Two side plates carry the loading drive in front of the column bracket. Design one shape that serves on both sides; we need two a year.

Distances run back from the tool's axis, heights up from the lower edge of the bracket's groove.

- Bracket: front at 58 mm, back at 126 mm; groove 47 mm high and 7 mm deep; M5 threads at 64 and 112 mm, 9 and 38 mm up.
- Top plate: underside at 58 mm; M3 screws at -2 and 20 mm, a 4 mm dowel at 12 mm.
- Cross bar: 19 mm thick, top at 39 mm, rear edge at 12 mm; M4 screws from below at -9 and 5 mm, a 4 mm dowel at -2 mm.
- A lead clip needs a 4.8 mm hole at 118 mm, 23.5 mm up.

Both crosspieces start 14 mm in front of the axis. The drive pushes up at the axis with at most 600 N on the pair. The bracket must set the plates' height.

Each plate takes 300 N. A flat steel profile carries that easily, so the threads decide the thickness. Dowels and M4 screws enter the plate's edge, and 8 mm leaves 2 mm of steel on either side of a 4 mm hole.

The rear is 46.9 mm high, which gives 0.1 mm of play in the bracket's groove. Four M5 screws hold it there. In front the profile becomes an arm 19 mm high, with the top plate on its upper edge and the cross bar under its lower one. The arm's root lies 15 mm behind the axis, so the stress is 300 x 15 / 481 = 9 MPa. The notch's 3 mm radius stays clear of the cross bar.

The plate is milled from C45 and drilled on both edges. Both faces have the same 0.5 mm chamfer and all edge holes lie in the middle plane, so one shape fits left and right.

CAD program (CadQuery, mm):

```python
"""Cheek."""

import cadquery as cq

UP = (0, 0, 1)
DOWN = (0, 0, -1)
BACK = (0, 1, 0)


def pair(half, middle=0):
    return middle - half, middle + half


PITCH = {2: 0.4, 3: 0.5, 4: 0.7, 5: 0.8, 6: 1, 8: 1.25}
CLEARANCE = {2: 2.4, 3: 3.4, 4: 4.5, 5: 5.5, 6: 6.6, 8: 9}
LEAD_IN = 0.5
TONGUE_PLAY = 0.1  # a milled tongue in a milled groove
DOWEL_D = 4
DOWEL_DEPTH = 5.5
DOWEL_LEAD_IN = 0.3
DRIVE_WALL = 33  # from the gearhead's face to the bearings' shoulder
HEAD_TOP = 451
TOP_T = 10
TOP_Z = HEAD_TOP - DRIVE_WALL - TOP_T
CROSS_Z = 370
CROSS_T = 19
CHEEK_T, CHEEK_FRONT, CHEEK_BACK, CHEEK_Z, CHEEK_H = 8, -14, 125, 350, 47
CHEEK_NOTCH, CHEEK_CREST, CHEEK_KNEE = 15, 32, 55
CLIP_Y = 118
CLIP_HOLE = 4.8
CHEEK_SCREWS = (64, 112), pair(14.5, CHEEK_H / 2)
TOP_SCREW_Y = (-2, 20)
TOP_DOWEL_Y = 12
CROSS_SCREW_Y = (-9, 5)
CROSS_DOWEL_Y = -2


def facing(z, way):
    """A workplane at height z that looks along way, with its x axis to the back."""
    return cq.Workplane(cq.Plane(origin=(0, 0, z), xDir=BACK, normal=way))


def dowel_holes(part, points, d=DOWEL_D):
    """Bores with a lead-in chamfer."""
    return part.pushPoints(points).cskHole(d, d + 2 * DOWEL_LEAD_IN, 90, DOWEL_DEPTH)


def tapped(part, points, m, depth):
    """Blind threads; the core hole runs three pitches deeper."""
    part = part.pushPoints(points).hole(m, depth)
    return part.pushPoints(points).hole(m - PITCH[m], depth + 3 * PITCH[m])


top, notch, foot = TOP_Z - CHEEK_Z, CROSS_Z + CROSS_T - CHEEK_Z, CROSS_Z - CHEEK_Z
knee = CHEEK_H - TONGUE_PLAY
corners = [(CHEEK_FRONT, top), (CHEEK_FRONT, notch), (CHEEK_NOTCH, notch), (CHEEK_NOTCH, foot), (CHEEK_KNEE, 0), (CHEEK_BACK, 0),
           (CHEEK_BACK, knee), (CHEEK_KNEE, knee), (CHEEK_CREST, top)]
cheek = (
    cq.Workplane("YZ")
    .polyline(corners)
    .close()
    .extrude(CHEEK_T / 2, both=True)
    .edges("|X")
    .edges(cq.selectors.NearestToPointSelector((0, CHEEK_NOTCH, notch)))
    .fillet(3)
    .edges("|X")
    .edges(cq.selectors.NearestToPointSelector((0, CHEEK_KNEE, knee)))
    .fillet(7)
    .faces("<X or >X")
    .edges()
    .chamfer(LEAD_IN)
)

cheek = (
    cheek.copyWorkplane(cq.Workplane("YZ", origin=(CHEEK_T / 2, 0, 0)))
    .pushPoints([(CLIP_Y, CHEEK_H / 2)])
    .hole(CLIP_HOLE, CHEEK_T)
    .pushPoints([(y, z) for y in CHEEK_SCREWS[0] for z in CHEEK_SCREWS[1]])
    .hole(CLEARANCE[5], CHEEK_T)
)

cheek = cheek.copyWorkplane(facing(top, UP))
cheek = tapped(cheek, [(y, 0) for y in TOP_SCREW_Y], 3, 8)
cheek = dowel_holes(cheek, [(TOP_DOWEL_Y, 0)])

cheek = cheek.copyWorkplane(facing(notch, DOWN))
cheek = tapped(cheek, [(y, 0) for y in CROSS_SCREW_Y], 4, 8)
cheek = dowel_holes(cheek, [(CROSS_DOWEL_Y, 0)])

result = cheek
```
